This cover closes the electronics of a 24 g indoor quadcopter, where every gram costs flight time. Datum: the aircraft's centre, floor at z = 0, tail toward +x.

Requirements:
- Stands on a deck whose top is at z = 16.4 and underside at 15.6. The deck has two slots, x = ±2.2, from 11.1 to 12.9 mm either side of the centre line.
- Fits between four ducts of 18.1 mm lip radius at (±26.5, ±26.5), whose webs reach a radius of 18.25 mm at the deck.
- Clears ribs 1.6 mm wide on both diagonals, up to z = 19.1, and a switch up to z = 23.9.
- Clears the flight board, whose top is at z = 20.2 and whose widest corners are at (±8, ±12.8).
- A 4.4 x 1.6 mm thumbpiece at z = 23 moves 2 mm sideways through the tail end. It is pushed in from outside, and the cover holds it by a 0.5 mm barb under its inner end.
- A battery plug 7.6 mm wide enters at the tail between z = 15.8 and 19.4.
- Holds a 5 mm foam pad against a sensor whose top is at z = 21.2, at (6.3, -4.7).
- Lets out a lamp's light at the nose.
- Comes off for repair and stays on in a 0.75 m fall.
- Top below z = 30; 100,000 a year.

Low mass and a removable fit lead to a thin ABS moulding, stiff enough to hold its shape with walls of about 0.9 mm. Its four ends follow the ducts, and its flanks are hollow between them. At z = 19.6 the flanks stand 12.5 mm from the centre line at the waist, and run out to 12.5 degrees from the diagonal round each duct. That clears the flight board's widest corners by over 0.35 mm. With 12.1 mm and 11.5 degrees they would clear them by only 0.08 mm, less than the 0.1 to 0.2 mm by which a routed board's edge may stray.

Two hooks, 4 mm wide and 0.9 mm thick, go through the deck's slots. Their 0.6 mm barbs catch 0.2 mm below the deck, and the slots leave 0.8 mm for them to spring inward.

The top is at z = 26, so the roof's inside lies at 25.1. That squeezes the 5 mm foam by about 1.1 mm on the sensor. A hood at the tail carries a window of 8 x 1.9 mm, wide enough for the 4.4 mm thumbpiece and its 2 mm travel. The window faces sideways, so a small slide forms it. An arch below it admits the battery plug, and notches in the rim clear the ribs and let out the lamp's light. The gate sits on a 1.1 mm pip, in the middle of a shallow dimple on the top.

The model, in CadQuery:

```python
"""Canopy."""

import math
import cadquery as cq

ARM = 26.5  # each rotor axis from the middle, in x and in y
DECK_Z, DECK_T = 16.4, 0.8  # top of the deck, which is also the ducts' lower edge
DECK_UNDER = DECK_Z - DECK_T
DECK_NOSE = 15.8
WEB_FOOT_R = 18.25
ARM_RIB_T = 1.6
RIB_TOP = 19.1
LATCH_W = 4
LATCH_T = 0.9
LATCH_BARB = 0.6
LATCH_DROP = 2.7
LATCH_PLAY = 0.2
CANOPY_LEVELS = [
    (DECK_Z, 12.8, 15.3, 18.6, 18.35, 14, 14, 19),
    (19.6, 12.5, 14.6, 18.2, 18.45, 12.5, 11.5, 17.5),  # wide enough at the flanks for the flight board's corners
    (25.2, 10.6, 13, 14.6, 18.6, 6.5, 6.5, 8.5),
    (26, 9.8, 12.2, 12.2, 18.9, 4.5, 4.5, 4.5),
]
CANOPY_TOP, CANOPY_WALL, CANOPY_WAIST = CANOPY_LEVELS[-1][0], 0.9, CANOPY_LEVELS[0][1]
ARM_CREASE, ARM_SLOPE = 14.4, 19  # the arms fall away from here along the diagonal, at this angle
BAND_AT, BAND_W, BAND_RISE = 15.6, 2, 0.25
ARCH_W, ARCH_Z = 15, 19.5
NOSE_SLOT = (12, 2.4)  # lets out the light of the nose lamp
HOOD_W, HOOD_X, HOOD_Z, HOOD_TOP, HOOD_BACK = 9.8, 16.9, 21.4, 24.7, 13.5
WINDOW_W, WINDOW_H, WINDOW_Z = 8, 1.9, 23
DIMPLE_D, DIMPLE_DEPTH, PIP_D = 2.4, 0.2, 1.1
LOW = (True, True, False)


def polar(r, degrees):
    return r * math.cos(math.radians(degrees)), r * math.sin(math.radians(degrees))


def level(z):
    return cq.Workplane("XY", origin=(0, 0, z))


def star(z, side, nose, tail, radius, at_side, at_nose, at_tail, inset=0):
    """The canopy's outline at one height: four hollow flanks between four ends that follow the ducts."""
    def corner(sx, sy, degrees):
        dx, dy = polar(radius + inset, 45 + degrees)
        return sx * (ARM - dx), sy * (ARM - dy)

    turn = math.degrees(inset / radius) * 0.9
    at_side, at_nose, at_tail = at_side - turn, at_nose - turn, at_tail - turn
    return (
        level(z)
        .moveTo(*corner(-1, -1, -at_side))
        .threePointArc((0, inset - side), corner(1, -1, -at_side))
        .threePointArc(corner(1, -1, 0), corner(1, -1, at_tail))
        .threePointArc((tail - inset, 0), corner(1, 1, at_tail))
        .threePointArc(corner(1, 1, 0), corner(1, 1, -at_side))
        .threePointArc((0, side - inset), corner(-1, 1, -at_side))
        .threePointArc(corner(-1, 1, 0), corner(-1, 1, at_nose))
        .threePointArc((inset - nose, 0), corner(-1, -1, at_nose))
        .threePointArc(corner(-1, -1, 0), corner(-1, -1, -at_side))
        .close()
        .val()
    )


def canopy_body(inset=0):
    """The canopy's skin as a solid, or what lies so far inside it."""
    levels = [(row[0] - inset * share, *row[1:]) for row, share in zip(CANOPY_LEVELS, (math.copysign(1, inset), 0.2, 0.6, 1))]
    outlines = [star(*row, inset=inset * share) for row, share in zip(levels, (1, 1.05, 1.05, 0.5))]
    body = cq.Workplane(obj=cq.Solid.makeLoft(outlines, True))
    slope = (
        cq.Workplane("XY")
        .box(ARM, ARM, ARM, centered=LOW)
        .rotate((0, 0, 0), (0, 1, 0), ARM_SLOPE)
        .translate((ARM_CREASE, 0, CANOPY_TOP - inset))
    )
    for angle in range(45, 360, 90):
        body = body.cut(slope.rotate((0, 0, 0), (0, 0, 1), angle))
    return body


def tail_arch():
    foot = (ARCH_W + 2) / 2
    head = foot - (ARCH_Z - DECK_Z) / math.tan(math.radians(72))
    return (
        cq.Workplane("YZ", origin=(HOOD_BACK, 0, 0))
        .polyline([(-foot, DECK_Z), (foot, DECK_Z), (head, ARCH_Z), (-head, ARCH_Z)])
        .close()
        .extrude(ARM / 3)
    )


def rim_slots():
    """Notches in the canopy's rim: one over each arm's rib, and one before the nose lamp."""
    ribs = (
        level(DECK_Z)
        .polarArray(ARM * math.sqrt(2) - WEB_FOOT_R, 45, 360, 4)
        .box(4 * CANOPY_WALL, ARM_RIB_T + 0.5, RIB_TOP - DECK_Z + 0.25, centered=LOW)
    )
    nose = level(DECK_Z).center(-DECK_NOSE, 0).box(6 * CANOPY_WALL, *NOSE_SLOT, centered=LOW)
    return ribs.union(nose)


def hood_room():
    length, height = 5, WINDOW_Z - ARCH_Z + 2
    return (
        cq.Workplane("XY")
        .box(length, WINDOW_W + 0.1, height)
        .translate((HOOD_X - CANOPY_WALL - length / 2, 0, WINDOW_Z + WINDOW_H / 2 + 0.1 - height / 2))
    )


def make_canopy():
    band = (
        cq.Workplane("XZ")
        .polyline([
            (BAND_AT - BAND_W / 2 - 0.3, DECK_Z),
            (BAND_AT + BAND_W / 2 + 0.3, DECK_Z),
            (BAND_AT + BAND_W / 2, CANOPY_TOP + 1),
            (BAND_AT - BAND_W / 2, CANOPY_TOP + 1),
        ])
        .close()
        .extrude(ARM / 3, both=True)
    )
    bands = cq.Workplane("XY")
    for angle in range(45, 360, 90):
        bands = bands.union(band.rotate((0, 0, 0), (0, 0, 1), angle))
    bands = bands.intersect(canopy_body(-BAND_RISE))
    bands = bands.cut(level(CANOPY_TOP).box(3 * ARM, 3 * ARM, ARM, centered=LOW))

    canopy = canopy_body().union(bands)
    # hood round the tail window
    hood = (
        cq.Workplane("XZ")
        .polyline([(HOOD_BACK, HOOD_Z), (HOOD_X + 0.1, HOOD_Z), (HOOD_X, HOOD_TOP), (HOOD_BACK, HOOD_TOP + 0.7)])
        .close()
        .extrude(HOOD_W / 2, both=True)
    )
    canopy = canopy.union(hood)
    for room in (canopy_body(CANOPY_WALL), hood_room(), tail_arch(), rim_slots()):
        canopy = canopy.cut(room)
    window = cq.Workplane("XY", origin=(HOOD_X, 0, WINDOW_Z)).box(2 * CANOPY_WALL + 0.4, WINDOW_W, WINDOW_H)
    canopy = canopy.cut(window)
    # a latch under each flank
    y, tip, catch = CANOPY_WAIST, DECK_Z - LATCH_DROP, DECK_UNDER - LATCH_PLAY
    latch = (
        cq.Workplane("YZ")
        .polyline([
            (y - LATCH_T, DECK_Z + 0.3),
            (y - LATCH_T, tip),
            (y - 0.3, tip),
            (y + LATCH_BARB, catch - 0.4),
            (y + LATCH_BARB, catch),
            (y, catch),
            (y, DECK_Z),
            (y - 0.2, DECK_Z + 0.3),
        ])
        .close()
        .extrude(LATCH_W / 2, both=True)
    )
    canopy = canopy.union(latch).union(latch.mirror("XZ"))
    # dimple round the gate
    dimple = level(CANOPY_TOP).circle(DIMPLE_D / 2).circle(PIP_D / 2).extrude(-DIMPLE_DEPTH)
    return canopy.cut(dimple)


result = make_canopy()
```
